The user cranks a rotary table with this wheel: 1.9 Nm at the shaft, with no more than 50 N at the rim. Measure from the seat washer on the shaft, 18 mm across. From there the shaft is 11.98 mm thick and 48 mm long, with a 4 x 4 x 20 key (DIN 6885) centred at 15 mm and an M6 thread in its end for a screw with a 23 mm washer. A dial with a 44 mm bore, 33 mm long, must sit on the wheel; it starts 2.3 mm before the seat and needs a shoulder at its far end. The machine's table may reach 20 mm past the seat, only 37.5 mm from the shaft's axis. Two loose grips with M8 threads are supplied. Expect cutting oil and chips. 1,500 a year.

A 121 mm rim needs 1.9 / 0.0605 = 31 N. That is too large to pass over the machine table, so the rim sits 41 to 55 mm out from the seat, past the table's edge and past the dial.

This makes a long hub with a dished wheel at its end, which suits sand-cast iron, turned and chromed. The hub is 43.96 mm across for the dial, with a 52 mm shoulder 30.7 mm from the seat. A web about 5 mm thick spreads to the rim. The hollow in the front has sloping sides and an 8 mm fillet, so it leaves the sand cleanly.

In the hollow a 25 mm boss ends at 49 mm, 1 mm beyond the shaft, so the end washer clamps the wheel against its seat. The keyway runs right through for broaching. Two M8 holes on a 98 mm circle, opposite each other, take the grips.

The part in build123d (millimetres):

```python
"""Handwheel."""

from math import radians, tan
from build123d import *

WIDTH = 310
RUN = 0.04
EDGE = 0.5
ROUND = 3
BASE_W = 200
BOSS_S = 120
END_D = 12
HAND_S = 155
KEY_W = 4
KEY_IN_HUB = 1.8
RETAINER_T = 10
SWITCH_S = BOSS_S + RETAINER_T + EDGE
SWITCH_T = 10
VERNIER_S = SWITCH_S + SWITCH_T
VERNIER_T = 12
DIAL_S = VERNIER_S + VERNIER_T + 0.2
DIAL_L = 33
DIAL_BORE = 44
HAND_D, HAND_L, HAND_RIM, HAND_HUB_D, HAND_HUB_L = 121, WIDTH - BASE_W / 2 - HAND_S, 14, 52, 37
HAND_SEAT_L, HAND_WEB_D = DIAL_S + DIAL_L - HAND_S, 82
DISH_D, DISH_DEEP, DISH_R, HAND_BOSS_D, HAND_BOSS_L, GRIP_PCD = 81, 11, 8, 25, 49, 98
CUT = Mode.SUBTRACT


def step(d, z0, z1, c0=0, c1=0):
    """One diameter of a turned outline, with its chamfers (negative in a bore)."""
    return [(d - 2 * c0, z0)] * bool(c0) + [(d, z0 + abs(c0)), (d, z1 - abs(c1))] + [(d - 2 * c1, z1)] * bool(c1)


def turned(outside, inside=None, mode=Mode.ADD):
    """Revolves what lies between two outlines of (diameter, z), both with z rising."""
    inside = inside or [(0, outside[0][1]), (0, outside[-1][1])]
    with BuildSketch(Plane.XZ) as section:
        Polygon([(d / 2, z) for d, z in outside + inside[::-1]], align=None)
    revolve(section.sketch, Axis.Z, mode=mode)


HAND = (step(DIAL_BORE - RUN, 0, HAND_SEAT_L, EDGE) + step(HAND_HUB_D, HAND_SEAT_L, HAND_HUB_L, EDGE) + [(HAND_WEB_D, HAND_L - HAND_RIM)]
        + step(HAND_D, HAND_L - HAND_RIM, HAND_L, 1, 1))


def dish(stock=0):
    """The cast hollow in the handwheel's face, round its boss."""
    floor, lean = HAND_L - DISH_DEEP, tan(radians(10))
    with BuildPart() as hollow:
        with BuildSketch(Plane.XZ) as section:
            Polygon((0, HAND_BOSS_L + stock), (HAND_BOSS_D / 2 - stock * lean, HAND_BOSS_L + stock), (HAND_BOSS_D / 2 + (HAND_BOSS_L - floor) * lean, floor),
                    (DISH_D / 2 - DISH_DEEP * lean, floor), (DISH_D / 2 + stock * lean, HAND_L + stock), (0, HAND_L + stock), align=None)
            inner, outer = section.vertices().group_by(Axis.Y)[0].sort_by(Axis.X)
            fillet(outer, DISH_R)
            fillet(section.vertices().sort_by_distance(inner)[0], ROUND - 1)
        revolve(axis=Axis.Z)
    return hollow.part


with BuildPart() as wheel:
    turned(HAND, step(END_D, 0, HAND_L, -EDGE))
    add(dish(), mode=CUT)
    Box(END_D / 2 + KEY_IN_HUB, KEY_W, HAND_L, align=(Align.MIN, Align.CENTER, Align.MIN), mode=CUT)
    with PolarLocations(GRIP_PCD / 2, 2):  # M8 for the grips
        Hole(8 / 2)

result = wheel.part
```
